This shaft turns a motor's torque into the thrust that locks a robot's tool: 0.06 N m, at most 0.1, for 165 N and at most 275 N, pushing the shaft rearward. Heights are from the changer's face, toward the tool.

A bronze M4 x 0.7 nut, 6 long, has its rear face at 4.7 when locked. It moves 1.4 forward and must be stopped by the shaft itself after 4.8 of return. Stay below 12.4, where a 1.5 mm hexagon key must be able to turn the shaft.

Two 5 x 11 x 3 bearings sit at −0.4 to −3.4 and −14 to −17. Between them, a gear with a 5.2 bore, from −3.9 to −8.8, passes the thrust on to a 5 mm thrust bearing, from −8.8 to −12.8. Behind −17 comes the rotor's hub, with a 4 mm bore open to −26.7. The gear and the hub must not slip. Build rate: 500 a year.

42CrMo4, bought heat-treated, is strong enough without a later quench that could bend a slim shaft. It is turned and threaded, the key's socket is broached, and the seats are ground.

The thread runs up to 12.0. At −0.1 a shoulder meets the nut after 4.8 of return, so a stall there stays between nut and shaft and loads no bearing. The 3 mm relief ahead of the shoulder is the weakest section: 275 / 7.07 = 39 MPa along the axis and 19 MPa of torsion.

A collar 6.4 across and 0.5 thick passes the thrust to the gear. It shears at 275 / (π × 5.2 × 0.5) = 34 MPa.

Behind it the seats step down, so gear, thrust bearing, rear bearing and hub go on from the rear: 5.225 for the gear, 5.000 to 5.006 for the bearings, 4.03 for the hub. The larger interferences are where torque passes. The front bearing goes on over the thread.

The part in OpenSCAD (millimetres):

```openscad
// Lead screw.

$fn = 96;
eps = 0.01;

edge_break = 0.2;
lead_in = 0.3;
stroke = 4.8;
cam_back = 4.7;  // rear face, when locked, of the nut, which is pressed into the cam that locks the tool

// M4 6e in 6H: its play lets the cam find its own centre
screw_d = 4;
screw_tip = 12;
screw_end = -23;
relief_d = 3;
relief_w = 1.4;

shoulder_z = cam_back - stroke;  // the rear stop: the nut meets the screw's own shoulder, so that no bearing takes a stall

key_af = 1.5;
key_deep = 2;
key_drill_deep = 3;

seat_d = 5;
collar_d = 6.4;
collar_h = 0.5;
crown_seat_d = 5.2;
hub_seat_d = 4;
crown_press = 0.025;
hub_press = 0.03;

bearing_w = 3;
thrust_w = 4;
nose_front = -0.4;
thrust_z = -12.8;
front_bearing_z = nose_front - bearing_w;
rear_bearing_z = -17;
crown_front = front_bearing_z - collar_h;
crown_back = thrust_z + thrust_w;

crown_seat_r = (crown_seat_d + crown_press) / 2;
hub_seat_r = (hub_seat_d + hub_press) / 2;

// (radius, z) points, from the tip to the rear end
screw_front = [
    [screw_d / 2 - 0.5, screw_tip],
    [screw_d / 2, screw_tip - 0.5],
    [screw_d / 2, shoulder_z + relief_w],
    [relief_d / 2, shoulder_z + relief_w],
    [relief_d / 2, shoulder_z],
    [seat_d / 2 - 0.1, shoulder_z],
    [seat_d / 2, nose_front],
    [seat_d / 2, front_bearing_z],
    [collar_d / 2, front_bearing_z]
];
screw_rear = [
    [collar_d / 2, crown_front],
    [crown_seat_r, crown_front],
    [crown_seat_r, crown_back + 2 * lead_in],
    [seat_d / 2, crown_back + lead_in],
    [seat_d / 2, rear_bearing_z + 2 * lead_in],
    [seat_d / 2 - edge_break, rear_bearing_z + lead_in],
    [hub_seat_r, rear_bearing_z + lead_in],
    [hub_seat_r, screw_end + 2 * lead_in],
    [hub_seat_r - lead_in, screw_end]
];

// for a hexagon key, to move the cam by hand while no tool is on
module key_socket() {
    translate([0, 0, screw_tip - key_deep])
        cylinder(r = key_af / 2 / cos(30), h = key_deep + eps, $fn = 6);
    // the drill's facets lie parallel to the hexagon's flats
    translate([0, 0, screw_tip - key_drill_deep])
        rotate([0, 0, 180 / $fn])
            cylinder(d = key_af, h = key_drill_deep + eps);
}

module screw() {
    difference() {
        rotate_extrude()
            polygon(concat([[0, screw_tip]], screw_front, screw_rear, [[0, screw_end]]));
        key_socket();
    }
}

screw();
```
